Ten magnets form one row of a servo motor's rotor. This piece carries them and their flux. Two identical pieces sit end to end on the shaft, the second turned over.

Requirements:
- Shaft seat 34.05 mm in diameter, 38 mm long for both pieces together.
- Magnets: inner radius 36.5 mm, 33° wide, 17.4 mm long and 1.3 mm thick at their edges; pitch true within about 0.1 mm.
- The two rows must end up 3° apart without a fixture to set the angle.
- Tape is wound over the magnets, whose edges reach radius 37.8; nothing may touch it.
- The pair transmits 14.3 N m at peak and turns at up to 3000 rpm.
- Magnets are glued on from outside and need an end stop.
- 40,000 a year.

The flux in the core is nearly steady, so it can be solid steel instead of sheets. Pressing and sintering forms the magnet ribs at no extra machining cost, which suits 40,000 a year.

The body is 73 mm in diameter. Ten ribs, 1.7 mm wide and 1 mm high, leave each magnet about 0.1 mm either way. A 1.5 mm rim at the outer end stops the row. Ribs and rim reach 37.5 mm radius, below the magnets' edges and so clear of the tape. The rim is a single step at one end, which a press tool can form.

Two holes for 4 mm pins lie at 26 mm radius, turned 1.5° from a magnet's centreline. When the second piece is turned over, the same holes line up and set the full 3°.

The bore is finished to 34 mm for a 0.05 mm shrink fit. Peak torque needs only about 2 MPa of contact pressure at a friction of 0.1.

The part in OpenSCAD (millimetres):

```openscad
// Rotor core. One half; z = 0 lies against the other.

$fn = 240;
eps = 0.01;

LEAD_IN = 0.5;
SHEET = 0.5;
SHEETS = 70;
STACK = SHEET * SHEETS;
POLES = 10;
CORE_D = 73;
CORE_BORE = 34;
// each magnet lies between two ribs and against the rim
CORE_RIB = 1.7;
CORE_RIB_ROOT_R = 0.2;
CORE_RIM_D = 75;
CORE_RIM = 1.5;
CORE_HALF = STACK / 2 + CORE_RIM;  // two like halves, back to back, carry a row each
CORE_PIN_R = 26;
CORE_PIN_HOLE = 4.05;
CORE_PIN_DEEP = 6.5;
CORE_PIN_LEAD_IN = 0.4;
STAGGER = 3;

CORE_PINS = [for (a = [0, 180]) STAGGER / 2 + a];  // half the stagger off a pole, so that the halves set all of it
CORE_BORE_OUTLINE = [
    [CORE_BORE / 2 + LEAD_IN + eps, -eps],
    [CORE_BORE / 2, LEAD_IN],
    [CORE_BORE / 2, CORE_HALF - LEAD_IN],
    [CORE_BORE / 2 + LEAD_IN + eps, CORE_HALF + eps]
];

module rotor_core_outline() {
    intersection() {
        offset(r = -CORE_RIB_ROOT_R, $fn = 48) offset(delta = CORE_RIB_ROOT_R) {
            circle(d = CORE_D, $fn = 240);
            for (i = [0 : POLES - 1])
                rotate((i + 0.5) * 360 / POLES)
                    translate([CORE_D / 2, 0])
                        square([2 * (CORE_RIM_D - CORE_D), CORE_RIB], center = true);
        }
        circle(d = CORE_RIM_D);
    }
}

module bore() {
    rotate_extrude()
        polygon(concat([[0, -eps]], CORE_BORE_OUTLINE, [[0, CORE_HALF + eps]]));
}

module pin_hole() {
    sink_r = CORE_PIN_HOLE / 2 + CORE_PIN_LEAD_IN + eps;
    translate([0, 0, -eps]) {
        cylinder(d = CORE_PIN_HOLE, h = CORE_PIN_DEEP + eps, $fn = 96);
        cylinder(r1 = sink_r, r2 = 0, h = sink_r, $fn = 96);  // 90 degree countersink
    }
}

difference() {
    union() {
        linear_extrude(STACK / 2) rotor_core_outline();
        translate([0, 0, STACK / 2])
            linear_extrude(CORE_RIM) circle(d = CORE_RIM_D);
    }
    bore();
    for (a = CORE_PINS)
        rotate(a) translate([CORE_PIN_R, 0, 0]) pin_hole();
}
```
